This watertight box carries a solar paddy raft's battery, electronics and two drives; 500 a year. Sizes in mm from mid-underside, x forward, y left, z up: end plates at x ±223.5 screw on at y ±116, z 40/77/109, and y ±60, z 109, the rear one removable; side rails at y ±209.5 screw on at x 0/±141, z 52/64/82; drives seat at x −211, y ±156, z 44, with 38.6 spigots and four M4 at radius 28.5, −20/50/130/200°, and take 100 N knocks 96 lower. At z 15, screws enter at (−55±30, ±70), (−22±41, ±148±24) and (100, ±114), the last strapping a 145×170 battery in 12 of sponge; fittings are M12 at z 77, front y ±21, rear y −21; left, 16 at x −170, 8 at x −66/−84, z 82, M12 charger at x 26, z 80, face y 205; a lid closes z 121; IP67.

So many seats on one sealed shell call for injection moulding. ASA stands the sun. The wall is 3 mm with 1° of draft, and a slide on each side forms the outer ribs, bosses and holes.

The body is 411 x 384 mm at the rim, so ribs 2.2 mm thick and bosses bridge the gap to plates and rails. Each drive seats on a thick pad with a groove for an O-ring. Headed brass inserts take its screws, and those of the rear plate and lid, because these joints are reopened and metal then bears on metal. The holes under the inserts' heads are 5.6 mm wide, so that the inserts can be melted in: at 6.3 mm, as wide as the inserts themselves, the knurls would have nothing to grip. The front plate and rails screw straight into plastic.

The rim flange reaches 13.5 mm out, which keeps the lid's screws outside the seal. Its groove is 2.6 mm deep for a 4 mm sponge cord, squeezed by a third.

Inside, a low tray grips the battery's sponge, and bosses 12 mm high keep the boards off the floor. The charger stands on a 14 mm boss with a flatted hole, which stops the socket turning.

The part in FreeCAD (millimetres):

```python
"""Tub."""

import math
import FreeCAD as App
import Part
from FreeCAD import Vector

SIDES = (1, -1)  # left, right; or front, rear
CORNERS = [(1, 1), (-1, 1), (-1, -1), (1, -1)]
DRAFT = 1
FINE_DRAFT = 0.6
WALL_FILLET, RIB_FILLET = 1.5, 0.9  # inside corners of mouldings
INSERT_HOLE, INSERT_L, INSERT_HEAD_D, INSERT_HEAD_T, INSERT_BOSS_D = 5.6, 6, 8, 0.8, 10.5  # headed M4 inserts, whose 6.3 knurls are melted into the hole: what is screwed on bears on the brass
FRAME_PILOT = 2.8
FRAME_BOSS_D = 7.4
BOARD_PILOT = 2.3
BOARD_BOSS_D = 6.4
ROD_Z = 198
SHEET_T = 1.5
PLATE_T = 2.5  # of both end plates, and their bend radius
FRAME_X, FRAME_Y = 226, 211  # outer faces of end plates and side rails
PLATE_ROWS = (1, -31, -68)
INNER_RIB_Y = 60
OUTER_RIB_Y = 116
RAIL_KNEE = -60
RAIL_SCREW_X, RAIL_ROWS, KNEE_ROW = 141, (-26, -44), RAIL_KNEE + 4  # the lowest row lies 4 above the rail's lower bend
RAIL_SCREWS, KNEE_SCREWS = [[(k * RAIL_SCREW_X, h) for k in (-1, 0, 1) for h in rows] for rows in (RAIL_ROWS, [KNEE_ROW])]
PLATE_SCREWS = [(s * OUTER_RIB_Y, h) for s in SIDES for h in PLATE_ROWS] + [(s * INNER_RIB_Y, PLATE_ROWS[0]) for s in SIDES]
SCREW_Y = 156
SCREW_Z = 38
CASE_X = -217
CASE_T = 6
BELT_PITCH = 3
BELT_TEETH = 84
PULLEY_TEETH = 20
CENTRES = (BELT_TEETH - PULLEY_TEETH) * BELT_PITCH / 2
CASE_BOLT_R = 28.5
CASE_BOLT_ANGLES = (-20, 50, 130, 200)
MOTOR_Z = SCREW_Z + CENTRES
CASE_BOLTS = [(CASE_BOLT_R * math.cos(math.radians(a)), CASE_BOLT_R * math.sin(math.radians(a))) for a in CASE_BOLT_ANGLES]
TUB_Z, TUB_L, TUB_W, TUB_H, TUB_WALL, TUB_CORNER_R, TUB_BILGE_R = 90, 411, 384, 121, 3, 25, 22
FLANGE_W, FLANGE_T, FLANGE_FALL = 13.5, 4, 0.4
GROOVE_W = 4.4
GROOVE_DEPTH = 2.6
GROOVE_OUT = 0.7
GROOVE_R = 0.6
LID_SCREW_OUT = 8.2
LID_SCREW_PITCH = 136
RIB_T, END_RIB_X, SIDE_RIB_Y, SIDE_RIB_XS, SIDE_RIB_BOTTOM = 2.2, 218, 204, (-RAIL_SCREW_X, -28, 0, RAIL_SCREW_X), 44
FLOOR_RIB_YS, FLOOR_RIB_L, FLOOR_RIB_H, SPRUE_PAD_D = (30, 90), 356, 4, 6.4
PORT_D, PORT_PAD_D, PORT_RING_D, PORT_CORD, PORT_PAD_L = 39, 50, 42, 2, 24
GLAND_Y = 21
GLAND_Z = 77
GLAND_HOLE = 12.2
CONTROLS_Z = 82
SWITCH_X = -170
SWITCH_HOLE = 16.2
LAMP_XS = (-66, -84)
LAMP_HOLE = 8.2
CHARGE_X = 26
CHARGE_Z = 80
CHARGE_BOSS_D, CHARGE_BOSS_L, CHARGE_HOLE, CHARGE_FLAT = 19, 14, 12.4, 5.3  # the boss stands the cap 16 proud of the rail; a flat keeps the socket from turning
FLOOR_BOSS_H = 12  # keeps the boards off the floor
BATTERY_X, BATTERY, BATTERY_R, TRAY_H = 100, (145, 170, 46), 4, 18
JACKET_T = 12
TRAY_NIP = 1
STRAP_PLAY = 15
CONTROL_X = -55
CONTROL_FEET = (30, 70)
BOARD_MARGIN = 4
DRIVER_BOARD, DRIVER_X, DRIVER_Y = (90, 56), -22, 148
STRAP_SCREW_Y = BATTERY[1] / 2 + STRAP_PLAY + 14
BOSS_TOP = TUB_WALL + FLOOR_BOSS_H
LID_CORNER_IN = TUB_CORNER_R - (TUB_CORNER_R + LID_SCREW_OUT) * math.cos(math.radians(45))
LID_SCREWS = [(i * x, k * y) for i, k in CORNERS for x, y in
              ((LID_SCREW_PITCH / 2, TUB_W / 2 + LID_SCREW_OUT), (TUB_L / 2 - LID_CORNER_IN, TUB_W / 2 - LID_CORNER_IN), (TUB_L / 2 + LID_SCREW_OUT, LID_SCREW_PITCH / 2))]


def tan(degrees):
    return math.tan(math.radians(degrees))


def polar(radius, degrees):
    return Vector(radius * math.cos(math.radians(degrees)), radius * math.sin(math.radians(degrees)), 0)


def facing(at, z_dir, x_dir):
    z, x = Vector(z_dir).normalize(), Vector(x_dir).normalize()
    return App.Placement(Vector(at), App.Rotation(x, z.cross(x), z, "ZXY"))


def outward(place):
    return place.Rotation.multVec(Vector(0, 0, 1))


def placed(shape, places):
    """A copy of the shape at each place."""
    return [shape.transformed(place.toMatrix()) for place in places]


def board_holes(size, x=0, y=0):
    return [(x + i * (size[0] / 2 - BOARD_MARGIN), y + k * (size[1] / 2 - BOARD_MARGIN)) for i, k in CORNERS]


def rounded_polygon(corners):
    """A closed wire through corners (x, y, radius)."""
    points = [Vector(x, y, 0) for x, y, radius in corners]
    turns = []
    for i, (x, y, radius) in enumerate(corners):
        tip = points[i]
        if not radius:
            turns.append((tip,))
            continue
        back = (points[i - 1] - tip).normalize()
        ahead = (points[(i + 1) % len(points)] - tip).normalize()
        half = back.getAngle(ahead) / 2
        reach = radius / math.tan(half)
        middle = tip + (back + ahead).normalize() * (radius / math.sin(half) - radius)
        turns.append((tip + back * reach, middle, tip + ahead * reach))
    edges = []
    for i, turn in enumerate(turns):
        edges.append(Part.LineSegment(turns[i - 1][-1], turn[0]).toShape())
        if len(turn) == 3:
            edges.append(Part.Arc(*turn).toShape())
    return Part.Wire(edges)


def rounded_rectangle(length, width, radius):
    return rounded_polygon([(i * length / 2, k * width / 2, radius) for i, k in CORNERS])


def mirrored(corners):
    return corners + [(x, -y, radius) for x, y, radius in corners[::-1]]


def tapered(plan, z0, z1, draft=DRAFT, out=0):
    """The outline plan(out) carried from z0 to z1, narrowing by the draft."""
    end = out - abs(z1 - z0) * tan(draft)
    return Part.makeLoft([plan(out).translated(Vector(0, 0, z0)), plan(end).translated(Vector(0, 0, z1))], True, True)


def peg(d, z0, z1, draft=DRAFT):
    """A boss or core pin of diameter d at z1, which widens toward its root at z0."""
    length = abs(z1 - z0)
    return Part.makeCone(d / 2 + length * tan(draft), d / 2, length, Vector(0, 0, z0), Vector(0, 0, 1 if z1 > z0 else -1))


def edges_at(shape, z):
    """The level edges at height z."""
    return [e for e in shape.Edges if abs(e.CenterOfMass.z - z) < 0.01]


def joined(body, parts, radius):
    """The body with the parts added, and fillets where they meet."""
    whole = body.fuse(parts).removeSplitter()
    skins = []
    for part in parts:
        box = part.BoundBox
        box.enlarge(0.01)
        skins.append((box, Part.makeCompound(part.Faces), Part.makeCompound(part.Edges)))
    seams = []
    for e in whole.Edges:
        point = e.valueAt(e.FirstParameter + 0.4 * (e.LastParameter - e.FirstParameter))
        near = [(faces, edges) for box, faces, edges in skins if box.isInside(point)]
        if not near:
            continue
        spot = Part.Vertex(point)
        # a seam runs across the faces of a part, not along its edges
        if any(spot.distToShape(faces)[0] < 1e-3 for faces, edges in near) and all(spot.distToShape(edges)[0] > 1e-3 for faces, edges in near):
            seams.append(e)
    return whole.makeFillet(radius, seams)


def tub_plan(out=0):
    """The tub's outline at its rim, moved outward by out."""
    return rounded_rectangle(TUB_L + 2 * out, TUB_W + 2 * out, TUB_CORNER_R + out)


def tub_body(wall=0):
    body = tapered(tub_plan, TUB_H, wall, out=-wall)
    return body.makeFillet(TUB_BILGE_R - wall, edges_at(body, wall))


def tub_flange():
    under = TUB_H - FLANGE_T
    sections = [(-1, under - FLANGE_FALL), (FLANGE_W - 0.1, under), (FLANGE_W, TUB_H)]
    return Part.makeLoft([tub_plan(out).translated(Vector(0, 0, z)) for out, z in sections], True, True)


def lid_groove():
    """The seat of the lid's cord, with a rounded floor."""
    outer, inner = [tapered(tub_plan, TUB_H, TUB_H - GROOVE_DEPTH, 2 * side, GROOVE_OUT + side * GROOVE_W / 2) for side in SIDES]
    groove = outer.cut(inner)
    return groove.makeFillet(GROOVE_R, edges_at(groove, TUB_H - GROOVE_DEPTH))


def on_wall(way, along, height):
    """A place on the outside of the leaning wall that faces way: z stands square to the wall."""
    way = Vector(way)
    reach = (TUB_L if way.x else TUB_W) / 2 - (TUB_H - height) * tan(DRAFT)
    across = Vector(abs(way.y), abs(way.x), 0)
    return facing(way * reach + across * along + Vector(0, 0, height), way - Vector(0, 0, tan(DRAFT)), across)


GLAND_PLACE = on_wall((-1, 0, 0), -GLAND_Y, GLAND_Z)
PANEL_PLACE, VENT_PLACE = [on_wall((1, 0, 0), s * GLAND_Y, GLAND_Z) for s in SIDES]
CHARGE_PLACE = on_wall((0, 1, 0), CHARGE_X, CHARGE_Z)
SWITCH_PLACE = on_wall((0, 1, 0), SWITCH_X, CONTROLS_Z)
LAMP_PLACES = [on_wall((0, 1, 0), x, CONTROLS_Z) for x in LAMP_XS]
M12_PLACES = [GLAND_PLACE, PANEL_PLACE, VENT_PLACE]
WALL_HOLES = [(p, GLAND_HOLE) for p in M12_PLACES] + [(SWITCH_PLACE, SWITCH_HOLE)] + [(p, LAMP_HOLE) for p in LAMP_PLACES]
FRONT_BOSSES, REAR_BOSSES = [[facing((s * (FRAME_X - PLATE_T), y, ROD_Z - TUB_Z + h), (s, 0, 0), (0, 1, 0)) for y, h in PLATE_SCREWS] for s in SIDES]
SIDE_BOSSES = [facing((x, s * (FRAME_Y - SHEET_T), ROD_Z - TUB_Z + h), (0, s, 0), (1, 0, 0)) for s in SIDES for x, h in RAIL_SCREWS + KNEE_SCREWS]
PORTS = [facing((CASE_X + CASE_T, s * SCREW_Y, MOTOR_Z - TUB_Z), (-1, 0, 0), (0, -1, 0)) for s in SIDES]
PORT_BOLTS = [port * App.Placement(Vector(x, y, 0), App.Rotation()) for port in PORTS for x, y in CASE_BOLTS]
DRIVER_SCREWS = [p for s in SIDES for p in board_holes(DRIVER_BOARD, DRIVER_X, s * DRIVER_Y)]
CONTROL_FOOT_SCREWS = [(i * CONTROL_FEET[0], k * CONTROL_FEET[1]) for i, k in CORNERS]


def wall_rib(profile, root):
    """An upright rib with the outline profile (x, z, radius), thinning along x from its root."""
    xs = [p[0] for p in profile]
    half = [(x, RIB_T / 2 + (root - x) * tan(FINE_DRAFT), 0) for x in (min(xs) - 1, max(xs) + 1)]
    upright = Part.Face(rounded_polygon(profile)).extrude(Vector(0, 0, 2 * RIB_T))
    upright = upright.rotated(Vector(0, 0, 0), Vector(1, 0, 0), 90).translated(Vector(0, RIB_T, 0))
    return upright.common(Part.Face(rounded_polygon(mirrored(half))).extrude(Vector(0, 0, TUB_H)))


def case_head(out=0):
    """The round seat of a gear case with its four ears and rounded inside corners, moved outward by out."""
    head_r, ear_r, blend_r = PORT_PAD_D / 2, INSERT_BOSS_D / 2, 2
    to_blend = head_r + blend_r
    turn = math.degrees(math.acos((CASE_BOLT_R ** 2 + to_blend ** 2 - (ear_r + blend_r) ** 2) / (2 * CASE_BOLT_R * to_blend)))
    edges = []
    for angle, following in zip(CASE_BOLT_ANGLES, CASE_BOLT_ANGLES[1:] + (CASE_BOLT_ANGLES[0] + 360,)):
        ear = polar(CASE_BOLT_R, angle)
        blends = []
        for a in (angle - turn, angle + turn):
            centre = polar(to_blend, a)
            to_ear = (ear - centre).normalize()
            middle = centre + (to_ear - polar(1, a)).normalize() * (blend_r - out)
            blends.append((polar(head_r + out, a), middle, ear - to_ear * (ear_r + out)))
        first, last = blends
        edges.append(Part.Arc(*first).toShape())
        edges.append(Part.Arc(first[2], polar(CASE_BOLT_R + ear_r + out, angle), last[2]).toShape())
        edges.append(Part.Arc(last[2], last[1], last[0]).toShape())
        edges.append(Part.Arc(last[0], polar(head_r + out, (angle + following) / 2), polar(head_r + out, following - turn)).toShape())
    return Part.Wire(edges)


def charge_plan(out=0):
    """The outline of the charging socket's hole, a circle with a flat."""
    radius, flat = CHARGE_HOLE / 2 + out, CHARGE_FLAT + 0.1 + out
    half = math.sqrt(radius ** 2 - flat ** 2)
    upper, lower = Vector(flat, half, 0), Vector(flat, -half, 0)
    return Part.Wire([Part.Arc(upper, Vector(-radius, 0, 0), lower).toShape(), Part.LineSegment(lower, upper).toShape()])


def charge_hole():
    """The flatted hole through the charging socket's boss."""
    half = (CHARGE_BOSS_L + TUB_WALL) / 2
    place = facing(CHARGE_PLACE.multVec(Vector(0, 0, CHARGE_BOSS_L - half)), (0, 1, 0), (1, 0, 0))
    return tapered(charge_plan, -half - 1, half + 1, -FINE_DRAFT).transformed(place.toMatrix())


def insert_seat(depth):
    """The hole for a headed insert, whose head lies flush with z = 0."""
    head = Part.makeCylinder(INSERT_HEAD_D / 2, INSERT_HEAD_T, Vector(0, 0, -INSERT_HEAD_T))
    return head.fuse(Part.makeCylinder(INSERT_HOLE / 2, depth - INSERT_HEAD_T, Vector(0, 0, -depth)))


def battery_plan(out=0):
    return rounded_rectangle(BATTERY[0] + 2 * out, BATTERY[1] + 2 * out, BATTERY_R + out)


def floor_rib_plan(out=0):
    return rounded_rectangle(FLOOR_RIB_L + 2 * out, RIB_T + 2 * out, 1 + out)


def wall_hole(place, d):
    way = Vector(*[round(v) for v in outward(place)])
    centre = place.multVec(Vector(0, 0, -TUB_WALL / 2))
    return Part.makeCylinder(d / 2, 2 * TUB_WALL, centre - way * TUB_WALL, way)


origin, up = Vector(0, 0, 0), Vector(0, 0, 1)
top, inner = TUB_H - 2, TUB_L / 2 - TUB_BILGE_R
end_rib = wall_rib([(inner, top, 0), (inner, 3, 0), (inner + 6, 3, 0), (END_RIB_X - 6, 6, 16), (END_RIB_X - 1, 36, 0), (END_RIB_X - 1, top, 0)], TUB_L / 2)
side_rib = wall_rib([(TUB_W / 2 - 4, top, 0), (TUB_W / 2 - 4, SIDE_RIB_BOTTOM - 4, 0), (SIDE_RIB_Y, SIDE_RIB_BOTTOM + 4, 0), (SIDE_RIB_Y, top, 0)], TUB_W / 2)
ribs = [end_rib.translated(Vector(0, s * y, 0)).rotated(origin, up, turn) for turn in (0, 180) for s in SIDES for y in (INNER_RIB_Y, OUTER_RIB_Y)]
ribs += [side_rib.rotated(origin, up, s * 90).translated(Vector(x, 0, 0)) for s in SIDES for x in SIDE_RIB_XS]
ribs += [tapered(floor_rib_plan, 1, -FLOOR_RIB_H).translated(Vector(0, s * y, 0)) for s in SIDES for y in FLOOR_RIB_YS]
ribs.append(peg(SPRUE_PAD_D, 1, -FLOOR_RIB_H))  # the sprue is cut off level with the ribs
pad = tapered(case_head, 0, -PORT_PAD_L, -DRAFT)
tray = [tapered(battery_plan, TUB_WALL - 1, TUB_WALL + TRAY_H, DRAFT if w else -DRAFT, JACKET_T - TRAY_NIP + w) for w in (RIB_T + 0.2, 0)]
floor_bosses = [(p, BOARD_BOSS_D, BOARD_PILOT) for p in DRIVER_SCREWS + [(CONTROL_X + x, y) for x, y in CONTROL_FOOT_SCREWS]]
floor_bosses += [((BATTERY_X, s * STRAP_SCREW_Y), FRAME_BOSS_D, FRAME_PILOT) for s in SIDES]
boss_l, lid_seat, seat = FRAME_X - PLATE_T - TUB_L / 2, insert_seat(FLANGE_T + 1), insert_seat(INSERT_L + 1.5)
outside, room, flange, groove, socket_hole = tub_body(), tub_body(TUB_WALL), tub_flange(), lid_groove(), charge_hole()

tub = joined(outside, [flange], WALL_FILLET)
tub = joined(tub, ribs, RIB_FILLET)
pegs = []
for bosses, d in ((FRONT_BOSSES, FRAME_BOSS_D), (SIDE_BOSSES, BOARD_BOSS_D)):
    pegs += placed(peg(d - 0.4, -22, 0, FINE_DRAFT), bosses)
pegs += placed(peg(INSERT_BOSS_D, -22, 0, FINE_DRAFT), REAR_BOSSES)  # with inserts, as the rear plate comes off for work on the drives
tub = tub.fuse(pegs).removeSplitter()
tub = joined(tub, placed(pad, PORTS) + placed(peg(CHARGE_BOSS_D, -1, CHARGE_BOSS_L, 2 * DRAFT), [CHARGE_PLACE]), RIB_FILLET)

hollows = [room, groove] + [lid_seat.translated(Vector(x, y, TUB_H)) for x, y in LID_SCREWS]
hollows += placed(seat, REAR_BOSSES + PORT_BOLTS)
for bosses, pilot, depth in ((FRONT_BOSSES, FRAME_PILOT, boss_l), (SIDE_BOSSES, BOARD_PILOT, FRAME_Y - SHEET_T - TUB_W / 2)):
    hollows += placed(peg(pilot - 2 * depth * tan(FINE_DRAFT), 0, -depth, FINE_DRAFT), bosses)
ring_depth, down = 0.75 * PORT_CORD, Vector(0, 0, -1)
ring = Part.makeCone(PORT_RING_D / 2 + PORT_CORD + 0.5, PORT_RING_D / 2 + PORT_CORD + 0.45, ring_depth, origin, down)
ring = ring.cut(Part.makeCone(PORT_RING_D / 2 - 0.2, PORT_RING_D / 2 - 0.15, ring_depth, origin, down))
hollows += placed(ring, PORTS)
tub = tub.cut(hollows)

cores = [socket_hole] + placed(peg(PORT_D - 0.5, 0, -PORT_PAD_L, FINE_DRAFT), PORTS)
cores += placed(peg(INSERT_HOLE - 0.8, 0, -boss_l, FINE_DRAFT), REAR_BOSSES)  # the core behind stays narrower than the insert's hole
cores += [core.cut(outside) for core in placed(peg(INSERT_HOLE - 0.8, 0, -PORT_PAD_L, FINE_DRAFT), PORT_BOLTS)]
tub = tub.cut(cores)

tray_wall = tray[0].cut(tray[1]).translated(Vector(BATTERY_X, 0, 0))
tub = joined(tub, [tray_wall] + [peg(d, TUB_WALL - 1, BOSS_TOP).translated(Vector(x, y, 0)) for (x, y), d, pilot in floor_bosses], RIB_FILLET)
holes = [peg(pilot - 2 * FLOOR_BOSS_H * tan(FINE_DRAFT), BOSS_TOP, TUB_WALL - 0.3, FINE_DRAFT).translated(Vector(x, y, 0)) for (x, y), d, pilot in floor_bosses]
holes += [wall_hole(place, d) for place, d in WALL_HOLES]
tub = tub.cut(holes)

result = tub
Part.show(result)
```
